- Carries one ANSI/SLAS microplate (127.76 ± 0.5 mm across, 85.48 mm along, 0.2 kg) from under a pile to a gripper beyond the rail's end. 400 a year.
- Datum: the plate's centre; x forward, heights above the deck.
- Rail block: 46 × 40 mm at x = -85, y = -16, top at 14; four M3 threads, 15 × 28 mm apart.
- Belt clamp: top at 14; M3 threads at x = -80 ± 8.5, y = 28.
- Below: rail top at 8.5; a screw head at y = 14.5 reaches 10.9.
- Passage: 136 mm wide.
- Four lift posts, 12 × 18 mm, rise at x = ±40.5, y = ±38.
- Gripper prongs come down at y = ±24 to ±31, 39 to 48 mm before and behind the centre.
- A lift that meets a misplaced carrier pushes up with 133 N.

The plate must lie low and well ahead of the block, with posts and prongs free to pass. I mill the carrier in one piece from 6061, so the nest is true to the block's seat.

The tray is 3 mm thick with its underside at 10, or 1.5 mm above the rail. A riser lifts the tail to the block's top at 14. A groove 1.5 mm deep clears the screw head by 0.6 mm.

The nest measures 86.2 × 128.5 mm, 0.24 mm over the longest plate, and 1.5 mm bevels lead the plate in. It rests on two end ledges, 0.5 mm above the floor. The tray is 133 mm wide and has 1.5 mm each side in the passage.

Between the ledges the front edge stops at x = 32, behind the front posts and prongs. Two windows let the rear ones through.

Pushed up at its front edge, the tail bends at the block's front screws, 109.5 mm away. Its 70 mm width loses two 6.7 mm countersinks there: 133 × 109.5 / (56.6 × 3² / 6) = 172 MPa, below the 240 MPa at which 6061-T6 yields.

The model, in FreeCAD:

```python
"""Carrier."""

import math
import FreeCAD as App
import Part
from FreeCAD import Vector

sides = (-1, 1)  # near, far
CLEAR = {2.5: 2.9, 3: 3.4, 4: 4.5, 5: 5.5}
COUNTERSINK = 2.24  # ISO 10642 head, in screw diameters
corner_r = 3.2  # inside corners left by the 6 mm cutter
tight_r = 1.6  # and by the 3 mm cutter
rail_y = -16
block = dict(top=14, holes=(15, 28))
block_x = -85  # from the nest's middle
tray_h, tray_t, tray_y, tray_xs = 10, 3, 66.5, (-61, 46.5)
nest, ledge_y, ledge_up, nest_rim, nest_bevel = (86.2, 128.5), 50, 0.5, 4.5, 1.5  # for the ANSI/SLAS 1-2004 microplate, 85.48 x 127.76
web_x, post_window_x, tongue_y = 32, -51, 23
tail_x, tail_ys, riser_w = -97, (-36, 34), 5
carrier_hole = (0, 33, 4)
belt_y = 14.5  # the middle of the belt's idler, whose screw head passes under the tray
idler_groove = (8, 1.5)  # under the tray, for the head of the idler's screw
clamp_x = -80
clamp_screws = (8.5, 28)


def square(pitch_x, pitch_y):
    return [(a * pitch_x / 2, b * pitch_y / 2) for a in sides for b in sides]


def outline(points, z):
    """A face at height z from corners (x, y) or (x, y, radius)."""
    corners, runs = [Vector(p[0], p[1], z) for p in points], []
    for k, point in enumerate(points):
        here, r = corners[k], point[2] if len(point) > 2 else 0
        if not r:
            runs.append([here])
            continue
        back = (corners[k - 1] - here).normalize()
        on = (corners[(k + 1) % len(points)] - here).normalize()
        half = back.getAngle(on) / 2
        middle = (back + on).normalize()
        runs.append([here + back * (r / math.tan(half)), here + middle * (r / math.sin(half) - r), here + on * (r / math.tan(half))])
    edges = []
    for run, after in zip(runs, runs[1:] + runs[:1]):
        if len(run) == 3:
            edges.append(Part.Arc(*run).toShape())
        if (after[0] - run[-1]).Length > 1e-6:
            edges.append(Part.LineSegment(run[-1], after[0]).toShape())
    return Part.Face(Part.Wire(edges))


def prism(points, start, end):
    """Extrudes an outline from one height to another."""
    return outline(points, start).extrude(Vector(0, 0, end - start))


def panel(us, vs, r=0):
    (u0, u1), (v0, v1) = sorted(us), sorted(vs)
    return [(u0, v0, r), (u1, v0, r), (u1, v1, r), (u0, v1, r)]


def about(middle, size):
    return middle - size / 2, middle + size / 2


def cuboid(xs, ys, zs):
    return Part.makeBox(xs[1] - xs[0], ys[1] - ys[0], zs[1] - zs[0], Vector(xs[0], ys[0], zs[0]))


def holes(places, d, depth):
    """Holes that go down from each place."""
    return [Part.makeCylinder(d / 2, depth, p - Vector(0, 0, depth)) for p in places]


def mouths(places, d, wide):
    deep = (wide - d) / 2
    return [Part.makeCone(d / 2, wide / 2, deep, p - Vector(0, 0, deep)) for p in places]


def countersunk(places, m, depth):
    return holes(places, CLEAR[m], depth) + mouths(places, CLEAR[m], COUNTERSINK * m)


floor = tray_h + tray_t
tail_h = block["top"]
rim_top = floor + nest_rim

half = [(web_x, ledge_y, corner_r), (tray_xs[1], ledge_y, 1), (tray_xs[1], tray_y, 1), (tray_xs[0], tray_y, 8)]
tray = prism(half + [(x, -y, r) for x, y, r in half[::-1]], tray_h, floor)
solids, cuts = [], []
for s in sides:
    solids.append(prism(panel((-tray_xs[1], tray_xs[1]), (s * ledge_y, s * tray_y), 1), floor, rim_top))
    cuts.append(prism(panel((post_window_x, -web_x), (s * tongue_y, s * ledge_y), corner_r), tray_h, floor))  # for the lift posts and the rear prongs

cuts.append(prism(panel(about(0, nest[0]), about(0, nest[1]), tight_r), floor + ledge_up, rim_top))

# leads a plate in
bevel_z = rim_top - nest_bevel
lead_in = prism(
    panel(about(0, nest[0] + 2 * nest_bevel), about(0, nest[1] + 2 * nest_bevel), tight_r + nest_bevel),
    bevel_z,
    rim_top + nest_bevel,
)
lead_in = lead_in.makeChamfer(nest_bevel, [e for e in lead_in.Edges if abs(e.CenterOfMass.z - bevel_z) < 1e-4])
cuts.append(lead_in)

cuts.append(cuboid((tray_xs[0], web_x), about(belt_y, idler_groove[0]), (tray_h, tray_h + idler_groove[1])))
solids.append(cuboid((tray_xs[0], tray_xs[0] + riser_w), tail_ys, (floor, tail_h + tray_t)))
solids.append(prism([(tail_x, tail_ys[0], 4), (tray_xs[0], tail_ys[0]), (tray_xs[0], tail_ys[1]), (tail_x, tail_ys[1], 4)], tail_h, tail_h + tray_t))
cuts += holes([Vector(carrier_hole[0], carrier_hole[1], floor)], carrier_hole[2] + 0.5, tray_t)
cuts += countersunk([Vector(block_x + x, rail_y + y, tail_h + tray_t) for x, y in square(*block["holes"])], 3, tray_t)
cuts += countersunk([Vector(clamp_x + s * clamp_screws[0], clamp_screws[1], tail_h + tray_t) for s in sides], 3, tray_t)

carrier = tray.multiFuse(solids).removeSplitter()
for tool in cuts:
    carrier = carrier.cut(tool)

result = carrier.removeSplitter()
Part.show(result)
```
